One post carries the handlebar and display of our exercise bike. Datum: the centre of its foot; the rider sits behind.

The foot stands on an 8 mm steel flange, square to an axis leaning 8 degrees forward. The top's centre is 29 mm behind and 922 mm above the datum, and its axis leans 11 degrees back. Both ends take four M8 bolts, at 27 mm ahead of the axis, ±49 mm, and 45 mm behind it, ±34 mm.

The handlebar's plate, 62 x 74 mm, sits on the rear face, centred 64 mm below the top. Its four M8 bolts, at ±14 and ±26 mm, screw into a 44 x 72 x 8 mm steel plate inside, which one M4 screw holds 26 mm above centre. Cables run inside, and plugs come out through the rear face.

Loads: 500 N down, 168 mm behind and 251 mm beside the foot, or 209 N m forwards from a push on the display. Sweat; 3,000 a year.

Bolts at both ends, cables inside and a flat rear face call for a special hollow section, and at nearly 1 m a bike an extrusion die is worthwhile. I use aluminium 6063-T6, powder-coated.

The section is about 118 mm wide and 104 deep, which brings four screw ports inside the skin at the bolts' places. Each is tapped M8; a 25 mm bolt through the flange engages 17 mm. The display push loads each rear bolt with at most 209 / 0.072 / 2 = 1.45 kN.

The axis must turn 19 degrees between foot and top. It does so in one arc of 1,970 mm radius, between straights of 123 and 153 mm. The post is rolled soft and aged afterwards.

The rear wall is 5 mm thick. Inside, it is flat for 50 mm, which seats the steel plate. It has four 9 mm holes for the handlebar, one of 4.5 mm for the plate's screw and one of 20 mm for the plugs.

CAD program (FreeCAD, mm):

```python
"""Front post. Its origin is the centre of the foot; x runs to the rear and z along the foot's axis, which leans 8 degrees forward on the bike."""

import math
import FreeCAD as App
import Part
from FreeCAD import Vector

SIDES = (1, -1)  # right, left
POST_SECTION = [(-58, 0, 140), (-36, 61, 14), (55, 42, 12)]
POST_BACK = 5  # wall
POST_ROOM = [(-49, 0, 100), (-39, 41.5, 4), (-19, 41.5, 7), (-19, 53, 3), (37, 42.5, 4), (37, 26, 7), (POST_SECTION[-1][0] - POST_BACK, 26, 1)]  # inside, with lugs for the ports
POST_PORTS = [(x, s * y) for x, y in ((-27, 49), (45, 34)) for s in SIDES]  # screw ports
POST_LOW = 123
POST_R = 1970
POST_BEND = 19
POST_HIGH = 153
PLUG_HOLE = 20
BAR_HEIGHT = -64
BAR_BOLTS = [(s * 14, t * 26) for s in SIDES for t in SIDES]
NUT_PLATE_SCREW = (0, 26)

X, Y, Z = Vector(1, 0, 0), Vector(0, 1, 0), Vector(0, 0, 1)


def on_arc(degrees):
    a = math.radians(degrees)
    return POST_R * (1 - math.cos(a)), POST_LOW + POST_R * math.sin(a)


BEND_SIN, BEND_COS = math.sin(math.radians(POST_BEND)), math.cos(math.radians(POST_BEND))
END_X, END_Z = on_arc(POST_BEND)[0] + POST_HIGH * BEND_SIN, on_arc(POST_BEND)[1] + POST_HIGH * BEND_COS
POST_END = App.Placement(Vector(END_X, 0, END_Z), App.Rotation(Y, POST_BEND))
END_NORMAL = POST_END.Rotation.multVec(Z)


def outline(corners):
    """A face from corners (x, y, radius)."""
    points = [Vector(x, y, 0) for x, y, radius in corners]
    arcs = []
    for i, (x, y, radius) in enumerate(corners):
        corner = points[i]
        back = (points[i - 1] - corner).normalize()
        ahead = (points[(i + 1) % len(points)] - corner).normalize()
        half_angle = back.getAngle(ahead) / 2
        length = radius / math.tan(half_angle)
        middle = (back + ahead).normalize() * (radius / math.sin(half_angle) - radius)
        arcs.append((corner + back * length, corner + middle, corner + ahead * length))
    edges = []
    for arc, following in zip(arcs, arcs[1:] + arcs[:1]):
        edges.append(Part.Arc(*arc).toShape())
        edges.append(Part.LineSegment(arc[2], following[0]).toShape())
    return Part.Face(Part.Wire(edges))


def both(half):
    """The corners of a symmetric outline from those at +y."""
    return [*half, *((x, -y, radius) for x, y, radius in half[::-1] if y)]


def post_profile():
    """The post is an aluminium extrusion, as steel tube of this section can't be had"""
    profile = outline(both(POST_SECTION)).cut(outline(both(POST_ROOM)))
    for x, y in POST_PORTS:
        circle = Part.Circle(Vector(x, y, 0), Z, 3.4).toShape()
        profile = profile.cut(Part.Face(Part.Wire([circle])))
    for s in SIDES:  # a shallow band down each side
        band = Part.makePlane(10, 2, Vector(-14 - 10 / 2, s * 56.4 - 2 / 2, 0))
        profile = profile.cut(band.rotated(Vector(-14, s * 56.4, 0), Z, -s * 11.8))
    return profile.Faces[0]


profile = post_profile()
bend_centre = Vector(POST_R, 0, POST_LOW)
bend_start = profile.translated(Vector(0, 0, POST_LOW))
bend_end = bend_start.rotated(bend_centre, Y, POST_BEND)

low = profile.extrude(Vector(0, 0, POST_LOW))
bend = bend_start.revolve(bend_centre, Y, POST_BEND)
high = bend_end.extrude(END_NORMAL * POST_HIGH)
post = low.multiFuse([bend, high])

# screw holes in both ends
low_holes = [Part.makeCylinder(8 / 2, 22 + 1, Vector(x, y, -0.5), Z) for x, y in POST_PORTS]
high_holes = [
    Part.makeCylinder(8 / 2, 22 + 1, POST_END.multVec(Vector(x, y, 0.5)), END_NORMAL * -1)
    for x, y in POST_PORTS
]

# holes through the wall for the bar
bar_direction = POST_END.Rotation.multVec(X * -1)
bar_holes = [
    Part.makeCylinder(
        diameter / 2,
        POST_BACK + 2,
        POST_END.multVec(Vector(55 + 0.5, y, BAR_HEIGHT + z)),
        bar_direction,
    )
    for diameter, places in ((9, BAR_BOLTS), (4.5, [NUT_PLATE_SCREW]), (PLUG_HOLE, [(0, 0)]))
    for y, z in places
]

result = post.cut(low_holes + high_holes + bar_holes).removeSplitter()
Part.show(result)
```
